We need a holder for the battery of a small greenhouse robot, which must also carry the motor electronics above it. All sizes are from the middle of the tub's floor, x across and y along.

The pack is 225 (x) × 150 (y) × 106 high, weighs 6.5 kg, lies on the floor and slides out sideways along x. Hold it down and on both y sides with 0.5 mm of play; allow 130 N either way over bumps. It mustn't rub on bare metal. Other parts hold it along x.

The floor has four M5 studs at x ±96, y ±130. On top go two motor drivers, 30 high, which shed heat through their bases, with M4 screws at x ±66 and y 86 and 150 on each side; a contactor, 52 high (x -26 and 36, y 0); and a resistor (x -21 and 41, y 55). Gearboxes begin at y ±174, and the deck is 194 above the floor, with an opening 140 (x) × 220 over the middle. The holder goes in from above, between the tub's lips, which stand 212 apart along x. Sixty a year.

The pack has to leave sideways while its electronics stay put, so the clamp is a hat that the pack slides through. It is 2.5 mm 5052 sheet, laser-cut with six bends. Aluminium left bright spreads the drivers' heat.

The top is 166 × 316 mm and stands 135 above the floor. That leaves 29 mm over the drivers for plugs. The contactor ends 7 mm below the deck, under its opening, so a lead can rise from its top. Feet turned outward sit on the four studs; they are 210 across, and pass the tub's lips with 1 mm on each side.

Each leg has a notch 155 wide, its top edge 108.5 above the floor. That is the pack plus 0.5 mm of play and 2 mm for plastic edge trim on each guided side, so the pack meets the clamp only through plastic. The notch leaves 26.5 mm of leg above the pack to hold it down.

A 30 mm flange at each end of the top stiffens it where the drivers sit. Twelve holes take pressed-in M4 nuts, so every unit is screwed from above.

The part in build123d (millimetres):

```python
"""Battery clamp. A hat that carries the wheel drivers. The pack slides through its legs, which hold it down and to both sides. Origin: on its top."""

import itertools
from build123d import *

CLEAR = {3: 3.4, 4: 4.5, 5: 5.5, 6: 6.6, 8: 9}  # ISO 273 clearance holes
CLINCH = {4: 5.4, 5: 6.4, 6: 8.7}
TUB_BOTTOM = 78
TUB_T = 2.5
BATTERY_L = 150
BATTERY_H = 106
BATTERY_PLAY = 0.5
CLAMP_W, CLAMP_L, CLAMP_H, CLAMP_T, CLAMP_FOOT, CLAMP_STUD_X, CLAMP_STUD_Y = 166, 316, 135, 2.5, 105, 96, 130
TRIM_BACK = 2
DRIVER_Y = 118
DRIVER_SCREW = (66, 32)
CONTACTOR_AT, CONTACTOR_SIZE, RESISTOR_AT, RESISTOR_SIZE = (5, 0), (50, 45, 52), (10, 55), (50, 22, 16)
EAR = 12
TUB_FLOOR = TUB_BOTTOM + TUB_T
CLAMP_NOTCH = (BATTERY_L / 2 + BATTERY_PLAY + TRIM_BACK, TUB_FLOOR + BATTERY_H + BATTERY_PLAY + TRIM_BACK)  # side and top of the pack's way through the clamp
CLAMP_TOP = TUB_FLOOR + CLAMP_H
X, Y, Z = Vector(1, 0, 0), Vector(0, 1, 0), Vector(0, 0, 1)
BOTH = (-1, 1)
UNDER = (Align.CENTER, Align.CENTER, Align.MAX)


def seat(point, way=Z, along=None):
    """A place whose z axis points the given way."""
    return Plane(point, x_dir=along, z_dir=way).location


def seats(points, way=Z):
    return [seat(p, way) for p in points]


def corners(x, y, z=0, about=(0, 0)):
    return [(about[0] + i * x, about[1] + j * y, z) for i in BOTH for j in BOTH]


def front(y):
    """A sketch plane across the robot, with x and z as its axes; it extrudes toward -y."""
    return Plane.XZ.offset(-y)


def drill(d, depth, points, way=Z):
    """Holes into the face that looks the given way."""
    with Locations(*seats(points, way)):
        Cylinder(d / 2, depth, align=UNDER, mode=Mode.SUBTRACT)


def strip(points, t):
    """Section of bent sheet. The points run along one face, the metal lies to their left, and inside radii are t."""
    face = [Vector(p) for p in points]
    ways = [(b - a).normalized() for a, b in itertools.pairwise(face)]
    lefts = [Z.cross(way) for way in ways]
    other = [p + (a + b) * (t / (1 + a.dot(b))) for p, a, b in zip(face, [lefts[0], *lefts], [*lefts, lefts[-1]])]
    outside = [a.cross(b).Z > 0 for a, b in itertools.pairwise(ways)]
    with BuildSketch(mode=Mode.PRIVATE) as section:
        with BuildLine():
            FilletPolyline(*face, radius=[2 * t if out else t for out in outside])
            FilletPolyline(*other, radius=[t if out else 2 * t for out in outside])
            Line(face[0], other[0])
            Line(face[-1], other[-1])
        make_face()
    return section.sketch


def flange(start, end, out, up, height, t):
    """Bends a leg off a sheet's edge. Start and end lie on the face that becomes the outside; the leg's outside lies 2 t further out."""
    edge = Vector(end) - Vector(start)
    section = Plane(start, x_dir=out, z_dir=out.cross(up)) * strip([(-t, 0), (2 * t, 0), (2 * t, height)], t)
    extrude(section, amount=edge.length, dir=edge.normalized())


def ears(size, along, about=(0, 0), z=0):
    """The two screws of a bought case."""
    reach = (size[0] if along == X else size[1]) / 2 + EAR / 2
    return [(about[0] + s * reach * along.X, about[1] + s * reach * along.Y, z) for s in BOTH]


def driver_screws(z):
    return [p for s in BOTH for p in corners(*DRIVER_SCREW, z, (0, s * DRIVER_Y))]


def clamp_case_screws(z):
    return driver_screws(z) + ears(RESISTOR_SIZE, X, RESISTOR_AT, z) + ears(CONTACTOR_SIZE, X, CONTACTOR_AT, z)


t, leg, end, low = CLAMP_T, CLAMP_W / 2, CLAMP_L / 2, CLAMP_T - CLAMP_H
with BuildPart() as clamp:
    section = strip([(CLAMP_FOOT, low), (leg, low), (leg, 0), (-leg, 0), (-leg, low), (-CLAMP_FOOT, low)], t)
    extrude(front(end) * section, amount=CLAMP_L, dir=-Y)
    for side in BOTH:
        flange((-50, side * end, 0), (50, side * end, 0), side * Y, -Z, 30, t)
    with BuildSketch(Plane.YZ):
        with Locations((0, CLAMP_NOTCH[1] - CLAMP_TOP)):
            RectangleRounded(2 * CLAMP_NOTCH[0], CLAMP_H, 5, align=(Align.CENTER, Align.MAX))
        with Locations(*[(s * (CLAMP_NOTCH[0] + end) / 2, low / 2) for s in BOTH]):
            RectangleRounded(40, 75, 15)
    extrude(amount=CLAMP_FOOT, both=True, mode=Mode.SUBTRACT)
    drill(CLEAR[5], t, corners(CLAMP_STUD_X, CLAMP_STUD_Y, low))
    drill(CLINCH[4], t, clamp_case_screws(0))

result = clamp.part
```
